- Job: keeps a serving robot's battery from sliding along the robot, and gives it a clean seat on the chassis.
- Datum: the chassis plate's top face, under the battery's middle.
- Battery: 170 mm across the robot, 166 mm along it, 74 mm high, 3.6 kg, edges rounded by 4 mm.
- A hold-down strap crosses the battery from side to side. Its feet are 40 mm wide and are held to the chassis by four M4 screws, at 98 mm to each side and 11 mm before and behind the middle.
- Fitting: from above, through a 180 × 180 mm window with a 218 × 48 mm slot across its middle.
- Worst load: the robot carried on end, when the battery pushes 35 N along it.
- Dry, indoors. One per robot, 2,000 a year.

The strap holds the battery down and sideways, so the cradle only has to stop it lengthwise. One piece of 1.5 mm steel does that: a 140 mm wide floor with a lip turned up at each end. It is laser-cut, bent twice and zinc plated, and needs no tool of its own.

The lips stand 0.75 mm clear of the battery's ends, so it drops in without force. They rise 20 mm above the chassis. If all 35 N acts at a lip's top, the bend sees 35 × 20 / 52 = 13 MPa. The battery's rounded edges clear the 1.5 mm inside radius of the bends.

An ear on each side carries two screw holes and lies under the strap's foot, so the same screws hold both. Over the ears the piece measures 210 × 40 mm, and over the lips 171 mm; both pass the window.

The part in CadQuery (millimetres):

```python
"""Battery cradle. The origin lies on the floor, under the middle of the robot's drive axle; the brief's datum is at (0, 17, 75)."""

import cadquery as cq

SIDES = (1, -1)  # left, right
CLEAR = {3: 3.4, 4: 4.5, 5: 5.5, 6: 6.6}  # clearance holes, ISO 273 medium
CHASSIS_Z, CHASSIS_T = 70, 5  # thickness
FLOOR_Z = CHASSIS_Z + CHASSIS_T
BATTERY_L = 166
BATTERY_Y = 17
CRADLE_T = 1.5
CRADLE_W = 140
CRADLE_LIP = 20
STRAP_W = 40
STRAP_SCREWS = [(s * 98, BATTERY_Y + k * 11) for s in SIDES for k in (-1, 1)]

STRAP_END = STRAP_SCREWS[0][0] + 7

end = BATTERY_L / 2 + 2 * CRADLE_T
outside = 2 * end - CRADLE_T
inside = outside - 2 * CRADLE_T

# bent sheet: inside radii of CRADLE_T, outside radii of twice that
tray = (
    cq.Workplane("XY", origin=(0, BATTERY_Y, FLOOR_Z))
    .box(CRADLE_W, outside, CRADLE_LIP, centered=(True, True, False))
    .edges("|X and <Z")
    .fillet(2 * CRADLE_T)
)
pocket = (
    cq.Workplane("XY", origin=(0, BATTERY_Y, FLOOR_Z + CRADLE_T))
    .box(CRADLE_W, inside, CRADLE_LIP - CRADLE_T, centered=(True, True, False))
    .edges("|X and <Z")
    .fillet(CRADLE_T)
)
strap = (
    cq.Workplane("XY", origin=(0, BATTERY_Y, FLOOR_Z))
    .box(2 * STRAP_END, STRAP_W, CRADLE_T, centered=(True, True, False))
    .edges("|Z")
    .fillet(3)
)
screws = (
    cq.Workplane("XY", origin=(0, 0, FLOOR_Z))
    .pushPoints(STRAP_SCREWS)
    .circle(CLEAR[4] / 2)
    .extrude(CRADLE_T)
)

result = tray.cut(pocket).union(strap).cut(screws)
```
